Inside the sealed hull of a firefighting robot, the power electronics sit together above the battery and must come out as one unit. Design what carries them. 60 a year.

- Datum: centre of the battery hold-down, x forward.
- Stands on four rubber mounts with M6 studs at (-195, ±72) and (192, ±130). They leave 8 mm above the hold-down.
- Carries, by M4 screws through 3 mm feet: two servo drives (168 x 90 over the feet) at (-85, ±100); contactor (84 x 50) at (-140, 22); fuse (84 x 30) at (-140, -25); breaker block (88 x 44) at (-10, 0); two converters (128 x 70) at (85, ±112).
- Each foot screw lies 7 mm inside the foot's end.
- Carries a 140 x 100 circuit board at (125, 0), on M3 screws at ±65, ±45 from its centre.
- The units weigh about 3.2 kg; drives and converters shed heat downward.
- Must pass an opening 316 mm wide.

The layout is fixed, so the tray only has to reach round it, carry about 3.2 kg and spread heat. A flat plate does that. I choose 5052 aluminium, laser-cut, with no folds: a turned-up edge would only take room from the converters, which reach y = ±147.

The plate is 415 x 300 mm, which leaves 8 mm each side in the 316 mm opening. The corners have a 10 mm radius so they don't catch on the way in.

Thickness follows from the screws. Only 8 mm is free underneath, so nuts there would be awkward, and I tap every unit hole straight into the plate. At 5 mm an M4 x 8 screw through a 3 mm foot gets 5 mm of thread and ends flush below. The board's holes are tapped M3. The four mount holes are 6.6 mm for the M6 studs, with nuts on top where a spanner reaches them.

CAD program (build123d, mm):

```python
"""Tray. x and y are from the hold-down's centre; z = 0 is the tray's top face, 13 mm above the hold-down's top."""

from math import acos, sin, tan
from build123d import *

RIGHT, LEFT = -1, 1
SIDES = {RIGHT: "right", LEFT: "left"}
CLEAR = {3: 3.4, 4: 4.5, 5: 5.5, 6: 6.6, 8: 9, 10: 11, 12: 13}
MOUNTS = [(x, s * y) for x, y in ((-195, 72), (192, 130)) for s in SIDES]
TRAY_T = 5
UNITS = {"Servo drive": (140, 90, 42, [(-85, -100), (-85, 100)]), "Contactor": (56, 50, 50, [(-140, 22)]), "Main fuse": (56, 30, 30, [(-140, -25)]),
         "Breaker block": (60, 44, 30, [(-10, 0)]), "Converter 24 V": (100, 70, 32, [(85, -112)]), "Converter 12 V": (100, 70, 32, [(85, 112)])}
BOARD_X = 125
BOARD_HOLES = [(x, y) for x in (-65, 65) for y in (-45, 45)]
CUT = Mode.SUBTRACT


def shifted(points, by):
    return [(x + by[0], y + by[1]) for x, y in points]


def outline(points):
    """A face through (x, y) corners; a third number rounds the corner, or chamfers it if negative."""
    corners = [Vector(p[0], p[1]) for p in points]
    cuts = []
    for k, (p, here) in enumerate(zip(points, corners)):
        back, on = (corners[k - 1] - here).normalized(), (corners[(k + 1) % len(points)] - here).normalized()
        size, half = (p[2] if len(p) > 2 else 0), acos(max(-1, min(1, back.dot(on)))) / 2
        reach = size / tan(half) if size > 0 else -size
        cuts.append((here + back * reach, here + (back + on).normalized() * (size / sin(half) - size) if size > 0 else None, here + on * reach))
    edges = []
    for (a, middle, b), after in zip(cuts, cuts[1:] + cuts[:1]):
        if (a - b).length > 1e-6:
            edges.append(Edge.make_line(a, b) if middle is None else Edge.make_three_point_arc(a, middle, b))
        if (b - after[0]).length > 1e-6:
            edges.append(Edge.make_line(b, after[0]))
    return Face(Wire(edges))


def rectangle(x0, x1, y0, y1, r=0):
    return outline([(x0, y0, r), (x1, y0, r), (x1, y1, r), (x0, y1, r)])


def disc(d, centre=(0, 0)):
    return Face(Wire.make_circle(d / 2, Plane((*centre, 0))))


def slab(faces, z0, z1, mode=Mode.ADD, on=Plane.XY):
    """Extrudes one face or several from z0 to z1 of a plane."""
    faces = faces if isinstance(faces, list) else [faces]
    add([Solid.extrude(face.moved(on.offset(z0).location), on.z_dir * (z1 - z0)) for face in faces], mode=mode)


def holes(points, d, z0, z1, on=Plane.XY):
    slab([disc(d, p) for p in points], z0, z1, CUT, on)


def unit_screws(length, centre):
    return shifted([(-length / 2 - 7, 0), (length / 2 + 7, 0)], centre)


with BuildPart() as part:
    slab(rectangle(-210, 205, -150, 150, 10), -TRAY_T, 0)
    holes(MOUNTS, CLEAR[6], -TRAY_T, 0)
    holes([p for length, _, _, spots in UNITS.values() for spot in spots for p in unit_screws(length, spot)], 4, -TRAY_T, 0)
    holes(shifted(BOARD_HOLES, (BOARD_X, 0)), 3, -TRAY_T, 0)

result = part.part
```
